Between a welding robot's tool flange and the 88 mm shock sensor that carries its torch sits this piece, through which a 22 mm torch cable passes and bends; it sees about 10 N m when the torch is knocked. The flange, datum for all angles, has a 40 mm bore, six M5 threads on a 50 mm circle from 30° and a 5 mm dowel at 25 mm radius, 0°. To zero the last axis, a 6 mm gauge key joins this piece's rim to a notch in the wrist's fixed nose, which lies 2 mm behind the flange face; at zero that notch stands at 135°, anticlockwise from the dowel as seen from the torch. The sensor comes as a closed unit: six M4 screws from its front on a 76 mm circle from 30°, two 4 mm dowels on that circle at 0 and 180°, four M4 screw heads standing 4 mm proud of its back on a 65 mm circle at 60, 120, 240 and 300°, and two switch studs 3 mm proud at 19 mm radius, 0 and 180°, with their wires; 1,000 a year.

Two bolt patterns must meet in one thin disc, because every millimetre here moves the torch away from the wrist. A turned 6061-T6 disc, 88 mm across and 10 mm thick, does it, with a 3 mm spigot for the flange bore. Its holes are then drilled, reamed and tapped on the mill.

The M5 screws go in first, with their heads sunk to 4.5 mm above the flange. The sensor then covers them and screws into six M4 threads cut right through the disc. Nothing has to be reached from behind.

Four pockets, 8 mm across and 5 mm deep, swallow the sensor's own screw heads. Two slots, 7 mm wide and 8 mm deep, clear the switch studs and open into the bore for their wires. The bore is 35 mm, which leaves 6.5 mm round the cable.

The dowel holes are reamed through, so a stuck pin can be driven out. A 6 mm notch in the rim takes a gauge key for zeroing.

CAD program (build123d, mm):

```python
"""Tool adapter."""

import math
from dataclasses import dataclass
from build123d import *

LEAD = 0.5  # lead-in chamfer of bores and spigots
PLAY = 0.04  # off the shaft, in pilots and running fits
ZERO_KEY = 6
PITCH = {3: 0.5, 4: 0.7, 5: 0.8, 6: 1, 8: 1.25, 10: 1.5, 12: 1.75, 14: 2}
CLEAR = {3: 3.4, 4: 4.5, 5: 5.5, 6: 6.6, 8: 9, 10: 11, 12: 13, 14: 15.5}
WAYS = {"+X": (1, 0, 0), "-X": (-1, 0, 0), "+Y": (0, 1, 0), "-Y": (0, -1, 0), "+Z": (0, 0, 1), "-Z": (0, 0, -1)}
ACROSS = {"X": Plane.YZ, "Y": Plane.XZ, "Z": Plane.XY}


def along(way, origin=(0, 0, 0)):
    """The place of a round piece whose own z points that way."""
    return Plane(origin, x_dir=(0, 1, 0) if way[1] == "X" else (1, 0, 0), z_dir=WAYS[way]).location


def spot(place, point=(0, 0, 0)):
    return tuple(round(v, 4) + 0.0 for v in (place * Pos(*point)).position)


def polar(r, angle):
    return r * math.cos(math.radians(angle)), r * math.sin(math.radians(angle))


def bolt_circle(holes, d, way="+Z", centre=(0, 0, 0), start=0):
    """holes: a count, evenly spaced, or a list of angles."""
    angles = [start + 360 * k / holes for k in range(holes)] if isinstance(holes, int) else holes
    return [spot(along(way, centre), polar(d / 2, a)) for a in angles]


def at_level(axis, level, points):
    """Points of a sketch across that axis, or points in space, brought to one level."""
    k = "XYZ".index(axis)
    return [(*p[:k], level, *p[k + len(p) - 2:]) for p in points]


def wrap(circles):
    """The outline that runs anticlockwise round circles (u, v, r); a negative r is a hollow corner."""
    normals = [math.atan2(b[1] - a[1], b[0] - a[0]) - math.acos((a[2] - b[2]) / math.dist(a[:2], b[:2])) for a, b in zip(circles, [*circles[1:], circles[0]])]
    rim = lambda c, angle: (c[0] + c[2] * math.cos(angle), c[1] + c[2] * math.sin(angle))
    edges = []
    for k, c in enumerate(circles):
        arrive, leave = normals[k - 1], normals[k]
        if c[2]:
            turn = (leave - arrive) % math.tau if c[2] > 0 else -((arrive - leave) % math.tau)
            edges.append(Edge.make_three_point_arc(rim(c, arrive), rim(c, arrive + turn / 2), rim(c, leave)))
        edges.append(Edge.make_line(rim(c, leave), rim(circles[(k + 1) % len(circles)], leave)))
    return Face(Wire(edges))


def prism(outline, axis, low, high, edge=0):
    """An outline drawn across the axis, from low to high, with both rims rounded."""
    with BuildPart() as part:
        extrude(outline, amount=high - low, dir=(0, 0, 1))
        if edge:
            levels = part.edges().group_by(Axis.Z)
            fillet(levels[0] + levels[-1], edge)
    return ACROSS[axis].offset(-high if axis == "Y" else low) * part.part


def turned(outside, inside=()):
    """A round body about z from its profiles (diameter, z), both rising."""
    inside = inside or [(0, outside[0][1]), (0, outside[-1][1])]
    with BuildPart() as part:
        with BuildSketch(Plane.XZ):
            Polygon(*[(d / 2, z) for d, z in [*outside, *inside[::-1]]], align=None)
        revolve(axis=Axis.Z)
    return part.part


def shaft(start, *steps, lead=LEAD):
    """A profile from start through steps (diameter, up to z), chamfered at each outer corner."""
    profile = []
    for k, (d, end) in enumerate(steps):
        proud = [not 0 <= n < len(steps) or (d - steps[n][0]) * lead > 3 * lead * lead for n in (k - 1, k + 1)]
        profile += [(d - 2 * lead, start), (d, start + abs(lead))] if proud[0] and lead else [(d, start)]
        profile += [(d, end - abs(lead)), (d - 2 * lead, end)] if proud[1] and lead else [(d, end)]
        start = end
    return profile


def bore(start, *steps, lead=LEAD):
    return shaft(start, *steps, lead=-lead)


@dataclass
class Holes:
    """Drilled from points on the face. kind: "drill", "tap" or "ream". A blind thread is drilled three pitches deeper."""
    name: str
    way: str
    points: list
    d: float
    depth: float
    kind: str = "drill"
    blind: bool = False
    fine: float = 0

    @property
    def pitch(self):
        return self.fine or PITCH[self.d]

    @property
    def core(self):
        return round(self.d - (self.pitch - 0.01 if self.kind != "ream" else 0.2 if self.d <= 13 else 0.5), 1)

    @property
    def drilled(self):
        return self.depth + (0 if not self.blind else 1 if self.kind == "ream" else 3 * self.pitch)

    def cutters(self):
        profile = [(self.d, -self.depth - (0 if self.blind else 0.5)), (self.d, 0.5)]
        if self.blind:
            profile = [(self.core, -self.drilled), (self.core, -self.depth), *profile]
        return [along(self.way, p) * turned(profile) for p in self.points]

    def threads(self):
        return [{"male": False, "d": self.d, "pitch": self.pitch, "from": p, "to": spot(along(self.way, p), (0, 0, -self.depth))} for p in self.points]


def tapped(name, way, points, d, depth, blind=True, fine=0):
    return Holes(name, way, points, d, depth, "tap", blind, fine)


@dataclass
class Seat:
    """A round face or bore, by the middle of its floor. cored: the width that is open before. fit: bored to H7, with a lead-in."""
    name: str
    way: str
    points: list
    d: float
    height: float
    cored: float = 0
    fit: bool = False

    def cutters(self):
        mouth = [(self.d, self.height - LEAD), (self.d + 2 * LEAD, self.height)] if self.fit else [(self.d, self.height)]
        return [along(self.way, p) * turned([(self.d, 0), *mouth]) for p in self.points]


@dataclass
class Slot:
    """A straight slot with round ends, by the ends of its floor's middle line."""
    name: str
    way: str
    start: tuple
    end: tuple
    width: float
    height: float
    cutter: float

    def cutters(self):
        place = along(self.way, self.start)
        u, v, _ = spot(place.inverse(), self.end)
        return [place * prism(wrap([(0, 0, self.width / 2), (u, v, self.width / 2)]), "Z", 0, self.height)]


def zero_notch(way, centre, angle, floor, rim, height):
    """Runs in from the rim toward a joint's axis, as far as the radius floor."""
    start, end = (spot(along(way, centre), polar(r, angle)) for r in (rim + ZERO_KEY, floor + ZERO_KEY / 2))
    return Slot("zero notch", way, start, end, ZERO_KEY, height, ZERO_KEY - 1)


def machine(features):
    if features:
        add([cutter for feature in features for cutter in feature.cutters()], mode=Mode.SUBTRACT)


J6_ZERO = 45
SPINDLE_BORE, TOOL_CIRCLE, TOOL_DOWEL = 40, 50, (25, 0)  # tool flange: pilot 40, six M5 on 50, one dowel
SENSOR_D = 88
ADAPTER_TOP = 10
SWITCH_R = 19
SENSOR_SCREWS, SENSOR_DOWELS, CLOSING_SCREWS = bolt_circle(6, 76, start=30), bolt_circle(2, 76), bolt_circle([60, 120, 240, 300], 65)
TOOL_SCREWS = bolt_circle(6, TOOL_CIRCLE, centre=(0, 0, 4.5), start=30)
TOOL_ADAPTER = shaft(-3, (SPINDLE_BORE - PLAY, 0), (SENSOR_D, ADAPTER_TOP)), bore(-3, (35, ADAPTER_TOP))
ADAPTER_CUTS = [Seat("counterbores", "+Z", TOOL_SCREWS, 9.5, ADAPTER_TOP - TOOL_SCREWS[0][2]),
                Holes("tool screws", "+Z", TOOL_SCREWS, CLEAR[5], TOOL_SCREWS[0][2]),
                Seat("room for the closing screws", "+Z", at_level("Z", ADAPTER_TOP - 5, CLOSING_SCREWS), 8, 5),
                tapped("sensor screws", "+Z", at_level("Z", ADAPTER_TOP, SENSOR_SCREWS), 4, ADAPTER_TOP, False),
                Holes("flange dowel", "+Z", [(*TOOL_DOWEL, ADAPTER_TOP)], 5, ADAPTER_TOP, "ream"),
                Holes("sensor dowels", "+Z", at_level("Z", ADAPTER_TOP, SENSOR_DOWELS), 4, ADAPTER_TOP, "ream"),
                *[Slot("room for a switch", "+Z", (side * SWITCH_R / 2, 0, 2), (side * (SWITCH_R - 1), 0, 2), 7, ADAPTER_TOP - 2, 5) for side in (-1, 1)],
                zero_notch("+Z", (0, 0, 2), J6_ZERO + 90, SENSOR_D / 2 - 6, SENSOR_D / 2, ADAPTER_TOP - 2)]
profiles = TOOL_ADAPTER
cuts = ADAPTER_CUTS

with BuildPart() as part:
    add(turned(*profiles))
    machine(cuts)

result = part.part
```
